Inside a gear case three stacked wheels are driven by three motors from below. This pinion drives the middle wheel. Heights are from the case's floor.
- Wheel: 66 teeth, module 0.7, 20°, teeth from 16 to 22 mm, its axis 29.05 mm from this one.
- The wheels above and below have the same tip radius, 23.8 mm, on the same axis. This part must pass both.
- Two flanged bearings, 8 mm bore and 3.5 mm wide: one from −2.7 to 0.8 mm, the other from 41.2 to 44.7 mm.
- Motor shaft: 4 mm with a flat 1.5 mm from its axis, ending at 8 mm. It may give torque but must carry no side load.
- Ratio close to 3.9:1.
- Torque 0.4 N m rated, 0.8 N m peak; greased for life.
- 100 a year.

Seventeen teeth give 66 / 17 = 3.88 and suit the centre distance: 0.7 × 83 / 2 = 29.05 mm. It is also about the fewest that a 20° hob cuts without undercutting. At peak the teeth carry 0.8 / 0.00595 = 134 N, so I use tempered 42CrMo4.

The neighbouring wheels leave 29.05 − 23.8 = 5.25 mm from this axis. A 9.2 mm body passes them with 0.65 mm to spare. It is also thinner than the teeth's 10.15 mm root, so the hob runs out freely at both ends. The teeth are 7 mm wide, half a millimetre more than the wheel's on each side, so small errors in height cost no contact.

Journals of 7.99 mm slide into the bearings, and the shoulders leave 0.05 mm of end float. The lower bore is 4.02 mm with a broached flat, a loose fit that passes torque only. Above the shaft's end it opens to 4.5 mm right through, which gives the broach its way.

The model, in FreeCAD:

```python
"""Middle pinion, upright on its own axis; the case's floor, from which the brief counts heights, lies at z = -133."""

import FreeCAD as App
import Part
from FreeCAD import Vector
from math import acos, cos, degrees, radians, sin, tan

LEAD_IN = 0.3
ARM_HEEL = 1.5
RING_GAP = 0.5
RING_TOP, RING_HEIGHTS = -40.5, (8.5, 16, 16)
RING_TOPS = [RING_TOP - sum(RING_HEIGHTS[:k]) - k * RING_GAP for k in range(3)]
RING_UNDERS = [top - high for top, high in zip(RING_TOPS, RING_HEIGHTS)]
SEAT_SLIP = 0.02
MODULE = 0.7
PINION_TEETH = 17
WHEEL_W = 6
PINION_W = 7
BACKLASH = 0.06
WHEEL_H = 12
WHEEL_PITCH = WHEEL_H + RING_GAP
CASE_FLOOR_T = 6
LID_T = 5
LID_SPIGOT = 1.5
CASE_TOP = RING_UNDERS[2] - ARM_HEEL - 1 - LID_T
WHEEL_TOPS = [CASE_TOP - 2 * LID_SPIGOT - (2 - k) * WHEEL_PITCH for k in range(3)]
WHEEL_UNDERS = [top - WHEEL_H for top in WHEEL_TOPS]
CASE_FLOOR = WHEEL_UNDERS[0] - 3.5
CASE_UNDER = CASE_FLOOR - CASE_FLOOR_T
MOTOR_SHAFT = 4
MOTOR_SHAFT_L = 14
SHAFT_FLAT = 1.5
PINION_BEARING, PINION_FLANGE, PINION_BODY, PINION_FLOAT = (8, 12, 3.5), (13.6, 0.8), 9.2, 0.05  # MF128, one in the case's floor and one in its lid


def polar(r, angle):
    return Vector(r * cos(radians(angle)), r * sin(radians(angle)), 0)


def turn_profile(points):
    """Revolves (r, z) about Z."""
    corners = [Vector(r, 0, z) for r, z in points]
    section = Part.Face(Part.makePolygon(corners + corners[:1]))
    return section.revolve(Vector(0, 0, 0), Vector(0, 0, 1), 360)


def tooth_outline(teeth):
    """Involute teeth, the first on X."""
    pitch = MODULE * teeth / 2
    base, root, tip = pitch * cos(radians(20)), pitch - 1.25 * MODULE, pitch + MODULE
    involute = lambda r: degrees(tan(acos(base / r)) - acos(base / r)) if r > base else 0
    half = lambda r: 90 / teeth - degrees(BACKLASH / 2 / pitch) + involute(pitch) - involute(r)
    start, edges = max(base, root), []
    for k in range(teeth):
        at = lambda r, side, step=0: polar(r, 360 * (k + step) / teeth + side * half(r))
        if start > root:
            edges.append(Part.makeLine(at(root, -1), at(start, -1)))
        edges.append(Part.Arc(at(start, -1), at(pitch, -1), at(tip, -1)).toShape())
        edges.append(Part.makeLine(at(tip, -1), at(tip, 1)))
        edges.append(Part.Arc(at(tip, 1), at(pitch, 1), at(start, 1)).toShape())
        if start > root:
            edges.append(Part.makeLine(at(start, 1), at(root, 1)))
        edges.append(Part.makeLine(at(root, 1), at(root, -1, 1)))
    return Part.Face(Part.Wire(edges))


LID_UNDER = CASE_TOP - LID_SPIGOT
PINION_BORE, PINION_FLAT, PINION_RELIEF = MOTOR_SHAFT + 0.02, SHAFT_FLAT + 0.01, 4.5
PINION_SEAT_L = PINION_BEARING[2] - PINION_FLANGE[1]
PINION_FROM, PINION_TO, PINION_SOCKET_TO = CASE_FLOOR - PINION_SEAT_L, LID_UNDER + PINION_SEAT_L, CASE_UNDER + MOTOR_SHAFT_L
PINION_TEETH_Z = [under - (PINION_W - WHEEL_W) / 2 for under in WHEEL_UNDERS]


def pinion_outside():
    """(r, z) from the lower journal up, without the teeth."""
    journal, body = (PINION_BEARING[0] - SEAT_SLIP / 2) / 2, PINION_BODY / 2
    low, high = CASE_FLOOR + PINION_FLANGE[1], LID_UNDER - PINION_FLANGE[1] - PINION_FLOAT
    return [(journal - LEAD_IN, PINION_FROM), (journal, PINION_FROM + LEAD_IN), (journal, low), (body, low),
            (body, high), (journal, high), (journal, PINION_TO - LEAD_IN), (journal - LEAD_IN, PINION_TO)]


k = 1

pinion = turn_profile([*pinion_outside(), (0, PINION_TO), (0, PINION_FROM)])
teeth = tooth_outline(PINION_TEETH).extrude(Vector(0, 0, PINION_W))
teeth.translate(Vector(0, 0, PINION_TEETH_Z[k]))
pinion = pinion.fuse(teeth)

socket_l = PINION_SOCKET_TO - PINION_FROM
socket = Part.makeCylinder(PINION_BORE / 2, socket_l, Vector(0, 0, PINION_FROM))
socket = socket.cut(Part.makeBox(1, 3, socket_l, Vector(PINION_FLAT, -1.5, PINION_FROM)))  # the bore's flat
relief = Part.makeCylinder(PINION_RELIEF / 2, PINION_TO - PINION_SOCKET_TO, Vector(0, 0, PINION_SOCKET_TO))

result = pinion.cut(socket).cut(relief).removeSplitter()
Part.show(result)
```
